We need 50,000 covers a year for a cabinet's mains filter fan; each lets in 55 m³/h, sheds splashes, holds the filter's edges and carries a sliding latch. Taking heights from the fan axis and depths from its face, it swings 180° on a 3 mm pin at height -74.3, depth 4.1, free over three 40 mm lengths at 43 mm pitch, shuts against a flange at depth 5.2, and clears two bars at 3.6 reaching height 75.3 and the wall at 9; the 115 mm mat's face is at 7.5. The latch's 35 x 3.6 mm bar at height 63.4 drops 2 mm to a stop; its 1.4 mm plate at depth 3.6 has four 2.7 mm notches, 17.5 and 34.5 mm either side at height 72.3, each loaded rearward with 7.5 N; two spring coils, bored 2.8 mm, 38.5 mm either side at 72.1, press their inward legs up on the cover.

Air and splashes shape the middle: fourteen slats at 8.5 mm pitch slope down and outward at 50°. Their 4.2 mm gaps give about 7,000 mm², or 2.2 m/s. They do not overlap, so the halves of the injection mould meet between them and need no slides there. Short spurs press 1 mm into the mat's edges and keep it 2 mm off the slats.

PC-ABS V0 suits a cover over mains parts. The skirt is 8.5 mm deep, short of the wall, and open below so that the cover can swing and drain.

Three claws snap over the pin. Each has a 6 mm wide barb between two forks, so the pin bows 0.7 mm to let it pass. A slide forms the barbs.

The bar stands at the foot of a finger recess, in a window whose sill stops it. Four 2.4 mm studs, heat-staked to 4.6 mm heads, guide the plate and take its pull.

The model, in FreeCAD:

```python
"""Grille."""

import FreeCAD as App
import Part
from FreeCAD import Vector
from math import cos, radians, sin, tan

WALL = 1.8
DRAFT = 1
RIB_DRAFT = 0.6
BLEND = 0.6
PLAY = 0.3
STAKE_D, STAKE_STOCK = 4.6, 1.5  # a heat-staked head, and the diameters of stud that make it
FRONT, FRONT_R, EDGE_R, SKIRT, DRAIN_W = 155, 14, 1, 8.5, 142
DISH, DISH_R, DISH_FLOOR, DISH_FLOOR_R, DISH_DEPTH = 142, 7.5, 119, 4, 3.7
SLATS, SLAT_PITCH, SLAT_TOP, SLAT_ANGLE, SLAT_T = 14, 8.5, 54.3, 50, 1.6
NOSE_Y, NOSE_R, SLAT_DEPTH, CREST_FALL = 0.9, SLAT_T / 2, DISH_DEPTH + WALL, 0.4
SLAT_RISE = (DISH_DEPTH - NOSE_Y) * tan(radians(SLAT_ANGLE)) + NOSE_R / cos(radians(SLAT_ANGLE))
SLAT_Z = [SLAT_TOP - i * SLAT_PITCH for i in range(SLATS)]
WINDOW_W, WINDOW_R, WINDOW_SILL, WINDOW_TOP = 38, 1.5, 59.6, 65.8
RECESS_W, RECESS_H, RECESS_TOP, RECESS_R, RECESS_DEPTH = 29.5, 15, 75, 4.5, 3.2
RECESS_SIDE, RECESS_SLOPE, RECESS_BLEND = 80, 35, 2.5
SPUR_SPAN, SPUR_W, SPUR_TIP, SPUR_L = 111, 2, 0.6, 3
PLATE_Y = 3.6
PLATE_T = 1.4
HOOK_X = 26
STUD_D, STUD_Z, STUD_PITCH, FIN_T = 2.4, 72.3, 17, 1.1
SPRING_X = 38.5
SPRING_WIRE = 0.6
SPRING_ARM = 14
PLATE_BACK = PLATE_Y + PLATE_T
STUD_X = [HOOK_X - STUD_PITCH / 2, HOOK_X + STUD_PITCH / 2]
SEAT_Z = STUD_Z + STUD_D / 2 + SPRING_WIRE  # a spring's coil hangs on a peg, and both its legs press up
FLANGE_Y = 5.2
HINGES = 3
HINGE_PITCH = 43
HINGE_Y = 4.1
HINGE_Z = -74.3
PIN_D = 3
CLAW_H = 6
CLAW_TIP = 3.2
CLAW_BARB = 1
CLAW_BARB_W = 6
FORK_W = 3.5
LUG_W = 3
CLAW_W = HINGE_PITCH - LUG_W - 2 * PLAY
HINGE_X = [(i - (HINGES - 1) / 2) * HINGE_PITCH for i in range(HINGES)]

REARWARD = Vector(0, 1, 0)


def polygon(points):
    return Part.Face(Part.makePolygon(points + points[:1]))


def corners(width, height, z=0):
    """The (x, z) corners of a rectangle centred at height z, counterclockwise."""
    x, h = width / 2, height / 2
    return [(-x, z - h), (x, z - h), (x, z + h), (-x, z + h)]


def rounded(centres, r, y):
    """A wire at y around corner circles of radius r; their (x, z) centres run counterclockwise."""
    points = [Vector(x, y, z) for x, z in centres]
    following = points[1:] + points[:1]
    normals = [Vector(b.z - a.z, 0, a.x - b.x).normalize() for a, b in zip(points, following)]
    edges = []
    for i, centre in enumerate(points):
        before, after = normals[i - 1], normals[i]
        middle = (before + after).normalize()
        edges.append(Part.Arc(centre + before * r, centre + middle * r, centre + after * r).toShape())
        edges.append(Part.LineSegment(centre + after * r, following[i] + after * r).toShape())
    return Part.Wire(edges)


def drafted(centres, r, start, end, angle):
    """A rounded block from y = start, narrowing towards y = end."""
    end_r = r - abs(end - start) * tan(radians(angle))
    return Part.makeLoft([rounded(centres, r, start), rounded(centres, end_r, end)], True, True)


def edges_at(shape, y):
    return [e for e in shape.Edges if abs(e.CenterOfMass.y - y) < 0.001]


def stud(foot, d, grip, staked):
    """A stud rearward from its foot: as moulded, or with its end heat-staked to a head."""
    neck = d - 2 * grip * tan(radians(RIB_DRAFT))
    end = STAKE_D if staked else neck
    length = STAKE_STOCK * d * (neck / end) ** 2
    pin = Part.makeCone(d / 2, neck / 2, grip, foot, REARWARD)
    head = Part.makeCone(end / 2, end / 2 - length * tan(radians(RIB_DRAFT)), length, foot + REARWARD * grip, REARWARD)
    return pin.fuse(head).removeSplitter()


def recess_centres(grow=0):
    """The centres of the recess's corner radii."""
    top = RECESS_TOP + grow
    bottom = top - RECESS_H
    side = radians(RECESS_SIDE)
    low = RECESS_W / 2 + grow - RECESS_R / tan(side) - RECESS_R / sin(side)
    high = RECESS_W / 2 + grow - (RECESS_H - RECESS_R) / tan(side) - RECESS_R / sin(side)
    return [(-low, bottom + RECESS_R), (low, bottom + RECESS_R), (high, top - RECESS_R), (-high, top - RECESS_R)]


staked = True

# Slat: all of its top falls outward
heel, knee = SLAT_RISE - SLAT_T, SLAT_RISE - CREST_FALL
nose = [Vector(-DISH / 2, NOSE_Y + NOSE_R * cos(radians(a)), NOSE_R * sin(radians(a)))
        for a in (90 + SLAT_ANGLE, 180 + SLAT_ANGLE, 270 + SLAT_ANGLE)]
back = Part.makePolygon([
    nose[0],
    Vector(-DISH / 2, DISH_DEPTH - CREST_FALL / tan(radians(SLAT_ANGLE)), knee),
    Vector(-DISH / 2, SLAT_DEPTH, SLAT_RISE),
    Vector(-DISH / 2, SLAT_DEPTH, heel + 0.1),
    Vector(-DISH / 2, DISH_DEPTH + SLAT_T * tan(radians(SLAT_ANGLE / 2)), heel),
    nose[2],
])
slat = Part.Face(Part.Wire([Part.Arc(*nose).toShape()] + back.Edges)).extrude(Vector(DISH, 0, 0))
ends = polygon([Vector(x, y, -SLAT_PITCH) for x, y in (  # its ends follow the back of the dish
    (-DISH / 2, 0), (DISH / 2, 0), (DISH / 2, WALL), (DISH_FLOOR / 2, WALL + DISH_DEPTH),
    (-DISH_FLOOR / 2, WALL + DISH_DEPTH), (-DISH / 2, WALL))])
slat = slat.common(ends.extrude(Vector(0, 0, 2 * SLAT_PITCH)))

# Claw: the long hinge pin bows between two forks to pass the barb
bore, reach = (PIN_D + PLAY) / 2, HINGE_Y - WALL
tip_h = CLAW_H / 2 - (reach + CLAW_TIP) * tan(radians(DRAFT))
claw = polygon([Vector(-CLAW_W / 2, y, z) for y, z in (
    (-reach, -CLAW_H / 2), (CLAW_TIP, -tip_h), (CLAW_TIP, tip_h), (-reach, CLAW_H / 2))])
claw = claw.extrude(Vector(CLAW_W, 0, 0))
claw = claw.makeFillet(BLEND, [e for e in edges_at(claw, CLAW_TIP) if e.Length > CLAW_H])
mouth = [Vector(-CLAW_W / 2, y, z) for y, z in ((0, -bore), (2 * CLAW_TIP, -bore), (2 * CLAW_TIP, bore), (0, bore))]
bottom = Part.Arc(mouth[3], Vector(-CLAW_W / 2, -bore, 0), mouth[0]).toShape()
jaws = Part.Face(Part.Wire([bottom] + Part.makePolygon(mouth).Edges))
claw = claw.cut(jaws.extrude(Vector(CLAW_W, 0, 0)))
gap = CLAW_W - 2 * FORK_W
claw = claw.cut(Part.makeBox(gap, 2 * CLAW_H, CLAW_H, Vector(-gap / 2, -CLAW_H, -CLAW_H)))
barb = polygon([Vector(-CLAW_BARB_W / 2, y, z) for y, z in (
    (PIN_D / 2, bore), (PIN_D / 2, bore - CLAW_BARB), (PIN_D / 2 + 0.4, bore - CLAW_BARB), (CLAW_TIP, bore))])
claw = claw.fuse(barb.extrude(Vector(CLAW_BARB_W, 0, 0))).removeSplitter()

recess = drafted(recess_centres(), RECESS_R, 0, RECESS_DEPTH, RECESS_SLOPE)
recess = recess.makeFillet(RECESS_BLEND, edges_at(recess, RECESS_DEPTH))

front_centres = corners(FRONT - 2 * FRONT_R, FRONT - 2 * FRONT_R)
grille = drafted(front_centres, FRONT_R, SKIRT, 0, DRAFT)
grille = grille.makeFillet(EDGE_R, edges_at(grille, 0))
hollow = drafted(front_centres, FRONT_R - WALL, SKIRT, WALL, DRAFT)
hollow = hollow.makeFillet(BLEND, edges_at(hollow, WALL))
grille = grille.cut(hollow)

# the skirt is open below, to swing and to drain
drain = []
for y in (SKIRT, WALL):
    inset = (SKIRT - y) * tan(radians(DRAFT))
    points = [Vector(x, y, z) for x, z in corners(DRAIN_W - 2 * inset, FRONT_R - 2 * inset, -FRONT / 2)]
    drain.append(Part.makePolygon(points + points[:1]))
grille = grille.cut(Part.makeLoft(drain, True, True))

# Dish and finger recess: first their backs, then their hollows
recess_back = drafted(recess_centres(0.5), RECESS_R, WALL, FLANGE_Y, RECESS_SLOPE)
grille = grille.fuse(recess_back).removeSplitter()
dish_centres = corners(DISH - 2 * DISH_R, DISH - 2 * DISH_R)
floor_centres = corners(DISH_FLOOR - 2 * DISH_FLOOR_R, DISH_FLOOR - 2 * DISH_FLOOR_R)
dish_back, dish = [
    Part.makeLoft([rounded(dish_centres, DISH_R, y), rounded(floor_centres, DISH_FLOOR_R, y + DISH_DEPTH)], True, True)
    for y in (WALL, 0)
]
grille = grille.fuse(dish_back).removeSplitter()
grille = grille.cut(dish).cut(recess)

# An air slot under each slat; its pointed ends leave three-cornered cheeks
tip = DISH / 2 - (DISH - DISH_FLOOR) / 2 * NOSE_Y / DISH_DEPTH
sill = knee - SLAT_PITCH
slot = polygon([Vector(x, 0, z) for x, z in (
    (-DISH_FLOOR / 2, sill), (DISH_FLOOR / 2, sill), (tip, -NOSE_R),
    (DISH_FLOOR / 2, heel), (-DISH_FLOOR / 2, heel), (-tip, -NOSE_R))]).extrude(REARWARD * SKIRT)
for z in SLAT_Z:
    grille = grille.cut(slot.translated(Vector(0, 0, z)))
grille = grille.multiFuse([slat.translated(Vector(0, 0, z)) for z in SLAT_Z]).removeSplitter()

# Spurs pinch the mat's edges and keep a drip gap between it and the slats
spur = polygon([Vector(-SPUR_W / 2, y, z) for y, z in (
    (0, 0.1), (SPUR_L, 0.15), (SPUR_L, SPUR_TIP), (0, SLAT_T - 0.1))]).extrude(Vector(SPUR_W, 0, 0))
spurs = [spur.translated(Vector(x, SLAT_DEPTH, z + heel)) for x in (SPUR_SPAN / 2, -SPUR_SPAN / 2) for z in SLAT_Z[1:]]
grille = grille.multiFuse(spurs).removeSplitter()

window_centres = corners(WINDOW_W - 2 * WINDOW_R, WINDOW_TOP - WINDOW_SILL - 2 * WINDOW_R, (WINDOW_SILL + WINDOW_TOP) / 2)
grille = grille.cut(Part.Face(rounded(window_centres, WINDOW_R, 0)).extrude(REARWARD * SKIRT))

# A peg and a seat for each spring; the latch slides between the pegs' ends and four studs, staked to a depth stop
peg_l = PLATE_Y - 0.1 - WALL
pegs = [
    Part.makeCylinder(STUD_D / 2, peg_l, Vector(SPRING_X, WALL, STUD_Z), REARWARD),
    Part.makeBox(FIN_T, peg_l, WALL, Vector(SPRING_X - SPRING_ARM + PLAY, WALL, SEAT_Z)),
]
pegs += [peg.mirror(Vector(0, 0, 0), Vector(1, 0, 0)) for peg in pegs]
studs = [stud(Vector(side * x, WALL, STUD_Z), STUD_D, PLATE_BACK + 0.1 - WALL, staked) for x in STUD_X for side in (-1, 1)]
grille = grille.multiFuse(pegs + studs).removeSplitter()

grille = grille.multiFuse([claw.translated(Vector(x, HINGE_Y, HINGE_Z)) for x in HINGE_X]).removeSplitter()

result = grille
Part.show(result)
```
